In the lift of a 1,000 kg rack carrier, two parallel rods make a rear rocker follow a front one through 39 degrees. Each rod joins two 20 mm pins, 370 mm apart, that stand 70 mm from their rockers' axes and leave 16 mm between collar and retaining ring; at the raised end the rod passes with its centre line 61 mm above the axis of a 50 mm tube. The rear rocker pulls with 7.3 kN there, which one rod must be able to take alone if play leaves the other slack. The joints get no grease in service, and 600 rods are wanted a year.

The load is a plain pull, so a flat bar with two eyes does the job. I cut it by laser from 12 mm S355 and bore both eyes in one set-up, because their distance of 370 mm decides whether the two rockers stay level.

Without grease the eyes need dry bushes. Flanged ones for the 20 mm pin take a 23 mm bore, and with a 1.5 mm flange on each side the rod fills 15 of the 16 mm. One rod alone puts 7.3 kN on 20 x 11 mm of bush, or 33 MPa.

The eyes are 36 mm across. Beside the bore that leaves 13 x 12 = 156 mm² and 47 MPa, far below yield. Between the eyes the bar narrows to 24 mm, which saves weight and clears the tube by 61 - 12 - 25 = 24 mm. Radii of 20 mm lead from waist to eye.

The model, in build123d:

```python
"""Tie rod."""

from build123d import *

LEAD_IN = 0.5
PLATE = 12
PIN_X = 185
SEAT = 23
EYE_R = 18


def lead_in(part, d, size=LEAD_IN):
    chamfer([e for e in part.edges().filter_by(GeomType.CIRCLE) if abs(2 * e.radius - d) < 0.001], size)


length = 2 * PIN_X
bore = SEAT
waist = 12
eye = EYE_R

with BuildPart() as p:
    with BuildSketch() as s:
        if waist == eye:
            SlotCenterPoint((length / 2, 0), (length, 0), 2 * eye)
        else:
            Rectangle(length, 2 * waist, align=(Align.MIN, Align.CENTER))
            with Locations((0, 0), (length, 0)):
                Circle(eye)
            fillet([v for v in s.vertices() if abs(abs(v.Y) - waist) < 0.01], 20)
    extrude(amount=PLATE)
    with Locations((0, 0), (length, 0)):
        Hole(bore / 2)
    lead_in(p, bore)

result = p.part
```
